Here is a small one: the fixed pole of a guitar pickup, six to a pickup, 180,000 a year. It takes flux from a magnet and leads it up through a coil toward the string.

Heights are from the metal plate on which it stands, and which grounds it. The magnet's edge, 3 mm high, touches its side at the bottom. A plastic bobbin reaches from 3 to 13 mm. Its bore is 4.89 mm at the underside, narrows to 4.77 mm at 9 mm, and stays parallel from there to the top. Tape and a flat cover lie on the bobbin, so nothing may stand proud.

The pole goes in from below after the coil is wound, with about 1.1 mm of plastic between bore and wire. It must then stay put without any other part. Sweat can reach the pickup.

A round pin does this job, with a knurl over its top 4 mm that bites into the bore. It is cold-headed from low-carbon steel wire, C10C, which carries flux well and suits 180,000 a year. Nickel plating keeps off rust.

The length is 13 mm, so the pin stands on the plate and ends flush with the bobbin's top.

The diameter is 4.8 mm, 0.03 mm over the parallel part of the bore. The pin enters the wider lower end freely and grips only over the last 5.5 mm, where the bore is narrower than the pin. That keeps the push short and spares the thin wall beside the finished winding.

Both ends have a 0.3 mm chamfer, made in the same blow that sizes the pin. The chamfer leads it into the plastic without shaving it.

The model, in FreeCAD:

```python
"""Slug, standing on the plate at z = 0. The knurl over its top 4 mm is drawn plain."""

import FreeCAD as App
import Part
from FreeCAD import Vector

SLUG_D, SLUG_L, SLUG_CHAMFER = 4.8, 13, 0.3  # they stand on the baseplate, flush with the bobbin's top

slug = Part.makeCylinder(SLUG_D / 2, SLUG_L)
rims = [e for e in slug.Edges if isinstance(e.Curve, Part.Circle)]
result = slug.makeChamfer(SLUG_CHAMFER, rims)

Part.show(result)
```
